- Sloping corner plate of a truck's upper housing, one on each side. It carries the controls that people reach from beside the truck.
- Its inner face is bounded by five edges, with neighbours of 2 mm steel. From the lower front corner, with x along the lower edge and y up the face, the corners are (0, 0), (51.5, 103), (−156, 103), (−206.5, 65.5) and (−185, 0).
- On one side it holds an emergency stop with a 40 mm head and a socket with a 31 mm square flange. On the other, it holds a stop and a key switch.
- All have 22 mm necks, for 22.5 mm holes, and are held by nuts 28 mm across flats.
- Load: a hand striking the stop.
- Visible, painted white. 200 a year.

The edges leave the outline no freedom, but the controls can be placed. All four devices take the same 22.5 mm hole, so one flat plate, turned over, serves both sides. This doubles the lot and removes a left and right version.

The stop goes to the front, at (−30, 56). The second hole is at (−104, 54). Between the 40 mm head and the square flange lie 74 − 20 − 15.5 = 38.5 mm. Both holes lie near the middle of the 103 mm height, so the nuts clear the weld seams by more than 30 mm.

ISO 13850 asks for a yellow background behind a red emergency stop, which the white plate alone would miss. So a bought yellow disc of 60 mm, with a 22.5 mm hole, goes under each stop's collar, and the stop's nut clamps it. It shows (60 − 40) / 2 = 10 mm of yellow all round the head, and stays 74 − 30 − 15.5 = 28.5 mm from the square flange. The disc is a separate piece, and the plate needs no other hole for it.

The plate is 2 mm DC01, laser cut, without folds. It welds to neighbours of the same sheet, and its welded rim supports it when the stop is struck.

The model, in CadQuery:

```python
"""Cap facet."""

import cadquery as cq

SKIN = 2  # covers, cap and head
SIDE_EDGE = 243
MAST_X = 112
MAST_W = 104
MAST_FRONT = MAST_X + MAST_W / 2
COVER_HALF = 389
COVER_FRONT = 406
COVER_CORNER = 78
COVER_TUCK = 10
COVER_PLAN = [(SIDE_EDGE - COVER_TUCK, -COVER_HALF), (COVER_FRONT - COVER_CORNER, -COVER_HALF), (COVER_FRONT, COVER_CORNER - COVER_HALF)]
COVER_PLAN += [(x, -y) for x, y in reversed(COVER_PLAN)]
CAP_BACK = 160
CAP_FRONT_Z = 1243
CAP_TOP = 1338
CAP_SLOPE = 0.5
BUTTON_D = 22.5  # IEC 60947-5-1 panel hole
PLUG_AT, STOP_AT = (-104, 54), (-30, 56)  # on a facet, from its lower corner; a bought yellow disc of 60 lies under each stop's collar


def inset(points, distance):
    """The line of points, moved to its left."""
    normals = [cq.Vector(a[1] - b[1], b[0] - a[0]).normalized() for a, b in zip(points, points[1:])]
    pairs = zip([normals[0], *normals], [*normals, normals[-1]])
    return [(cq.Vector(*p) + (m + n) * (distance / (1 + m.dot(n)))).toTuple()[:2] for p, (m, n) in zip(points, pairs)]


CAP_PLAN = [(MAST_FRONT + 2, -COVER_HALF), *COVER_PLAN[1:5], (MAST_FRONT + 2, COVER_HALF)]
CAP_INNER = inset(CAP_PLAN, SKIN)
CAP_FRONT = cq.Vector(*CAP_INNER[2], CAP_FRONT_Z)
CAP_LOW = cq.Vector(*CAP_INNER[1], CAP_FRONT_Z - (CAP_INNER[2][0] - CAP_INNER[1][0]) * (1 - CAP_SLOPE))
CAP_CREASE = CAP_FRONT + cq.Vector(-1 / CAP_SLOPE, 0, 1) * (CAP_TOP - SKIN - CAP_FRONT_Z)
CAP_EAVE = CAP_LOW + cq.Vector(-1, 0, CAP_SLOPE) * (CAP_LOW.x - CAP_BACK - SKIN)
CAP_RIDGE = CAP_CREASE + cq.Vector(-1, -CAP_SLOPE, 0) * (CAP_CREASE.x - CAP_BACK - SKIN)
FACET = cq.Plane(origin=CAP_LOW, xDir=(1, 0, -CAP_SLOPE), normal=(CAP_SLOPE, -1, 1))

corners = [FACET.toLocalCoords(p).toTuple()[:2] for p in (CAP_EAVE, CAP_LOW, CAP_FRONT, CAP_CREASE, CAP_RIDGE)]

result = (
    cq.Workplane("XY")
    .polyline(corners)
    .close()
    .pushPoints([PLUG_AT, STOP_AT])
    .circle(BUTTON_D / 2)
    .extrude(SKIN)
)
```
